The rear wall of the milling head's case joins the case to the robot. Zero is the centre of the adapter on the robot side, x across, y up, in mm.

The adapter is 200 across, with a spigot 100 across and 4 high and six M10 threads on a 125 circle, one of them on the x axis. On the other side stand two case walls, 12 thick, centred at x ±94 and running from y −135 to 115. Their edges have M6 threads at y −105, −70, 50 and 85.

Spindle and case weigh about 40 kg, centred some 95 ahead of the plate. Add 1 kN of cutting force, 275 below zero. The walls must stay on this plate when it comes off the robot. Coolant and chips are constant. Yearly need: 400.

Weight and cutting force bend this plate with roughly 320 Nm. The M6 screws along the walls then see only about 600 N each, so stiffness matters more than strength. I use 20 mm of 6061-T6, which weighs about 2.6 kg. At 400 a year, sawn flat bar, milled and drilled, needs no tooling.

The plate is 200 × 250 mm and ends flush with both walls. A 100 mm recess, 5 mm deep, centres it on the adapter's spigot.

The screws work from opposite sides. Eight M6 go in from the robot side and hold the walls, so these go on first. Six M10 then go in from inside the case and hold it to the adapter. The nearest M6 heads clear the adapter's rim by about 1.5 mm, so they need no counterbores. Paint keeps coolant off.

CAD program (build123d, mm):

```python
"""Back plate."""

import math
from build123d import *

LEAD = 0.5
CLEAR = {3: 3.4, 4: 4.5, 5: 5.5, 6: 6.6, 8: 9, 10: 11, 12: 13.5, 16: 17.5, 20: 22, 24: 25}
TOOL_PILOT = 100
ADAPTER_SCREWS = (6, 125, 10)
BACK_PLATE = 20
SIDE_PLATE = 12
CASE_WIDTH = 200
CASE_HEIGHT = 250
CASE_DROP = 10


def polar(radius, angle, centre=(0, 0)):
    return centre[0] + radius * math.cos(math.radians(angle)), centre[1] + radius * math.sin(math.radians(angle))


def ring(pattern, centre=(0, 0), phase=0.5):
    """Points of a bolt circle (count, circle, ...), the first one phase of a step from the first axis."""
    count, circle = pattern[:2]
    return [polar(circle / 2, 360 * (k + phase) / count, centre) for k in range(count)]


def spot(way, level, at=(0, 0)):
    """A place on the face that looks along way; at holds the other two coordinates."""
    axis, origin, normal = "XYZ".index(way[1]), list(at), [0, 0, 0]
    origin.insert(axis, level)
    normal[axis] = 1 if way[0] == "+" else -1
    return Plane(origin, x_dir=(0, 1, 0) if axis == 0 else (1, 0, 0), z_dir=normal).location


def spots(way, level, points=((0, 0),)):
    return [spot(way, level, at) for at in points]


def outline(points):
    """A face through (x, y) or (x, y, corner radius)."""
    face = Face(Wire.make_polygon([p[:2] for p in points]))
    for x, y, radius in (p for p in points if len(p) == 3):
        face = face.fillet_2d(radius, [face.vertices().sort_by_distance((x, y, 0))[0]])
    return face if face.normal_at().Z > 0 else -face


def block(xs, ys, zs, mode=Mode.ADD):
    add(Solid.make_box(xs[1] - xs[0], ys[1] - ys[0], zs[1] - zs[0], Plane((xs[0], ys[0], zs[0]))), mode=mode)


def sunk(places, profile):
    tool = Solid.revolve(Plane.XZ * outline(profile), 360, Axis.Z)
    add([at * tool for at in places], mode=Mode.SUBTRACT)


def bored(places, d, depth, lead=LEAD):
    mouth = [(d / 2 + lead, 0), (d / 2, -lead)] if lead else [(d / 2, 0)]
    sunk(places, [(0, 0), *mouth, (d / 2, -depth), (0, -depth)])


def drilled(places, d, depth):
    sunk(places, [(0, 0), (d / 2, 0), (d / 2, -depth), (0, -depth - 0.3 * d)])


BACK_SCREWS = (-95, -60, 60, 95)
BACK_HOLES = [(way * (CASE_WIDTH - SIDE_PLATE) / 2, z - CASE_DROP) for way in (-1, 1) for z in BACK_SCREWS]

with BuildPart() as plate:
    block((-CASE_WIDTH / 2, CASE_WIDTH / 2), (-CASE_HEIGHT / 2 - CASE_DROP, CASE_HEIGHT / 2 - CASE_DROP), (0, BACK_PLATE))
    bored(spots("-Z", 0), TOOL_PILOT, 5)
    drilled(spots("-Z", 0, ring(ADAPTER_SCREWS, phase=0)), CLEAR[10], BACK_PLATE + 1)
    drilled(spots("-Z", 0, BACK_HOLES), CLEAR[6], BACK_PLATE + 1)

result = plate.part
```
